Please design the lug that ties a lifting cylinder to the underside of an underwater arm. One sits on each side of the cylinder, so we need 40 a year.

Origin: the pin's centre, on the arm's middle plane. x runs along the arm, y up towards it, z across.

- Arm: grade 5 titanium, milled; flat underside at y = 37, side face at z = 54, with a square edge between them.
- Cylinder eye: reaches to z = 27 and swings about the pin.
- Pin: 25 mm, through both lugs, which must line up.

Each lug takes up to 25 kN, always within 7° of the x direction and reversing. The joint to the arm must never work loose, and it lives in seawater.

The load runs along the arm, 37 mm below its underside, so it tries to rock the lug: 25 kN × 37 mm = 930 N m. A long foot answers that. It is 128 mm along the arm and narrows to a round of 26 mm radius at the pin.

The lug is welded on, since a weld can't work loose, and that calls for the arm's own grade 5 titanium. It is milled from solid. A lip 3 mm thick wraps 8 mm up the arm's side, and three M3 screws through it hold the lug in place for welding.

The plate is 14 mm thick and starts at z = 27.5, half a millimetre from the eye. The pin bears on it with 25,000/(25 × 14) = 71 MPa. A 45° flank with a 9 mm fillet leads the plate out to the arm's side. The pin's hole is drilled to only 23 mm before welding, and both lugs' holes are then bored to 25 mm in one pass. Welding can pull the lugs out of line, and a hole drilled to the full 25 mm would leave nothing to true up; this one leaves 1 mm all round.

CAD program (build123d, mm):

```python
"""Cylinder lug. Set by three screws and welded to a lower edge of the upper arm; the origin is its pin."""

import math
from collections import namedtuple
from build123d import *

Metric = namedtuple("Metric", "pitch clear head key counterbore")
METRIC = {3: Metric(0.5, 3.4, 5.5, 2.5, 6.5), 4: Metric(0.7, 4.5, 7, 3, 8), 5: Metric(0.8, 5.5, 8.5, 4, 9), 6: Metric(1, 6.6, 10, 5, 11),
          8: Metric(1.25, 9, 13, 6, 14), 10: Metric(1.5, 11, 16, 8, 18), 12: Metric(1.75, 13.5, 18, 10, 20), 16: Metric(2, 17.5, 24, 14, 26)}
ARM_HALF = 54
ARM_UNDER = -66
HIGH_PIN, LUG_R, LUG_HALF, LUG_IN, LUG_T, LUG_SCREWS = (434, -103), 26, 64, 27.5, 14, (-55, 0, 55)
PIN_D = 25
BORE_STOCK = 2  # left in the pin's hole, which is bored to PIN_D through both lugs after welding
X = Vector(1, 0, 0)
Z = Vector(0, 0, 1)


def polar(radius, angle):
    return radius * math.cos(math.radians(angle)), radius * math.sin(math.radians(angle))


def at_z(z, spots):
    return [Vector(a, b, z) for a, b in spots]


LUG_SPOTS = [(x, ARM_UNDER - HIGH_PIN[1] + 4) for x in LUG_SCREWS]


def outline(corners, plane=Plane.XY):
    """A polygon from corners (x, y) or (x, y, radius)."""
    with BuildSketch(plane) as sketch:
        with BuildLine():
            Polyline([corner[:2] for corner in corners], close=True)
        make_face()
        for x, y, radius in (corner for corner in corners if len(corner) > 2):
            fillet(sketch.vertices().sort_by_distance((x, y, 0))[0], radius)
    return sketch.sketch


def belt(wheels, plane=Plane.XY):
    """The outline of a belt laid anticlockwise round wheels (x, y, radius); a radius of 0 is a corner."""
    runs = []
    for (ax, ay, ar), (bx, by, br) in zip(wheels, wheels[1:] + wheels[:1]):
        angle = math.degrees(math.atan2(by - ay, bx - ax) - math.acos((ar - br) / math.hypot(bx - ax, by - ay)))
        out = Vector(polar(1, angle))
        runs.append((Vector(ax, ay) + out * ar, Vector(bx, by) + out * br))
    with BuildSketch(plane) as sketch:
        with BuildLine():
            for (start, end), (onward, _) in zip(runs, runs[1:] + runs[:1]):
                Line(start, end)
                if (onward - end).length > 1e-6:
                    TangentArc(end, onward, tangent=end - start)
        make_face()
    return sketch.sketch


def slab(sketch, start, end, way=Z, mode=Mode.ADD):
    """Extrudes a sketch through the origin from start to end along way."""
    extrude(sketch.moved(Location(way * start)), end - start, dir=way, mode=mode)


def turned(section, mode=Mode.ADD, axis=Axis.Z):
    """Revolves a half section of (radius, height) about the z or the x axis."""
    revolve(outline(section, Plane.XZ if axis == Axis.Z else Plane.YX), axis, mode=mode)


def sunk(points, way, steps):
    """Cuts a stepped hole of (diameter, depth) corners at each point of a face that looks along way."""
    with BuildPart(mode=Mode.PRIVATE) as tool:
        turned([(0, -steps[0][1]), *[(d / 2, -depth) for d, depth in steps], (0, -steps[-1][1])])
    add([tool.part.moved(Location(Plane(point, z_dir=way))) for point in points], mode=Mode.SUBTRACT)


def drilled(points, way, d, depth):
    sunk(points, way, [(d, 0), (d, depth)])


def cleared(points, way, m, depth, sink=0):
    """A clearance hole, counterbored by sink."""
    size = METRIC[m]
    sunk(points, way, ([(size.counterbore, 0), (size.counterbore, sink)] if sink else []) + [(size.clear, sink), (size.clear, depth)])


seat = ARM_UNDER - HIGH_PIN[1]
with BuildPart() as lug:
    slab(belt([(0, 0, LUG_R), (LUG_HALF, seat - 2, 0), (LUG_HALF, seat + 8, 0), (-LUG_HALF, seat + 8, 0), (-LUG_HALF, seat - 2, 0)]), LUG_IN, ARM_HALF + 3)
    section = [(-LUG_R, LUG_IN), (seat, LUG_IN), (seat, ARM_HALF), (seat + 8, ARM_HALF), (seat + 8, ARM_HALF + 3), (seat - 2, ARM_HALF + 3),
               (seat - 2 - (ARM_HALF + 3 - LUG_IN - LUG_T), LUG_IN + LUG_T, 9), (-LUG_R, LUG_IN + LUG_T)]
    slab(outline(section, Plane.YZ), -LUG_HALF, LUG_HALF, X, Mode.INTERSECT)
    drilled(at_z(LUG_IN + LUG_T, [(0, 0)]), Z, PIN_D - BORE_STOCK, LUG_T)
    cleared(at_z(ARM_HALF + 3, LUG_SPOTS), Z, 3, 3)

result = lug.part
```
